The top end of each fixed mast upright needs help, and a limit switch needs a home there. The upright is a steel channel, 111 mm deep with a 16 mm web. Datum: its top end and the middle of its depth.

At full lift a roller inside presses on the front flange with 13 kN, 51 mm below the top. The roller's middle runs 16 mm from the web's inner face, so the web bends as the flange is pushed.

An M12 x 1 inductive switch must look through a 14 mm hole in the web, 45 mm below the top and 23 mm forward of the middle. It needs a firm thread and room for an 18 mm lock nut.

Your part goes on the web's outer face. A hood's side wall covers that face from 23 mm behind the middle rearward. People can touch this area. Make 400 a year.

One plate can do both jobs if it lies flat on the web, over the spot where the roller presses. I take 12 mm S355, laser-cut and welded on.

The web alone, over 111 mm of height, would see 13 kN x 24 mm = 312 N·m, or 66 MPa. With the plate the wall is 28 mm thick. The lever to its middle grows to 30 mm, but the stress falls to about 27 MPa.

Twelve millimetres is also one full diameter of thread for the M12 x 1 switch, which therefore screws straight into the plate and is locked by its nut.

The plate is 76.5 mm wide, from 2 mm clear of the hood to the channel's front face, and 111 mm high, ending 4 mm below the top to leave a ledge for the weld. Corners have 6 mm radii, and tumbling takes off the sharp edges.

The 27 MPa holds only if the plate is tied to the web at the front, where the flange bends it; untied there, the web still sees up to 66 MPa. The front edge is flush and leaves no ledge for a weld, and behind, a bead wider than 2 mm would meet the hood. So the front edge has a bevel of 6 mm at 45°, milled on the side toward the web. The weld fills it and runs along front, top and bottom, and the rear edge stays bare. The bevel makes left and right plates differ, 200 of each a year: the hole lies 41 mm from the top edge and 70 mm from the bottom, so a plate can't be turned over to suit the other upright. The program builds the right one; the left one is its mirror image.

The part in build123d (millimetres):

```python
"""Doubler of the right upright; the left one is its mirror image. The web's outer face is x = 0; y points forward, z up. The upright's top end is at z = 1515, the middle of its depth at y = 185."""

from build123d import *

HOOD_Y = 162
HOOD_Z = 1515
MAST_Y = 185
CHANNEL = 111
MAST_FRONT = MAST_Y + CHANNEL / 2
DOUBLER_T = 12
DOUBLER_H = 115
BEVEL = 6  # for the weld along the front edge, on the side toward the web
LIMIT_AT = (208, 1470)
CUT = Mode.SUBTRACT


def outline(corners):
    """A sketch through corners (x, y) or (x, y, radius)."""
    with BuildSketch() as sketch:
        Polygon(*(c[:2] for c in corners), align=None)
        for x, y, radius in (c for c in corners if len(c) == 3):
            fillet(sketch.vertices().sort_by_distance((x, y, 0))[0], radius)
    return sketch.sketch


def holes(spots, d):
    """Round holes in the open sketch."""
    with Locations(*spots):
        Circle(d / 2, mode=CUT)


with BuildPart() as p:
    with BuildSketch(Plane.YZ):
        add(outline([(HOOD_Y + 2, HOOD_Z - DOUBLER_H, 6), (MAST_FRONT, HOOD_Z - DOUBLER_H, 6), (MAST_FRONT, HOOD_Z - 4, 6), (HOOD_Y + 2, HOOD_Z - 4, 6)]))
        holes([LIMIT_AT], 12)
    extrude(amount=DOUBLER_T)
    # the cutter's long side makes the bevel; the rest of it stands clear of the plate
    extrude(outline([(-BEVEL, MAST_FRONT - 2 * BEVEL), (2 * BEVEL, MAST_FRONT + BEVEL), (-BEVEL, MAST_FRONT + BEVEL)]), HOOD_Z, mode=CUT)

result = p.part
```
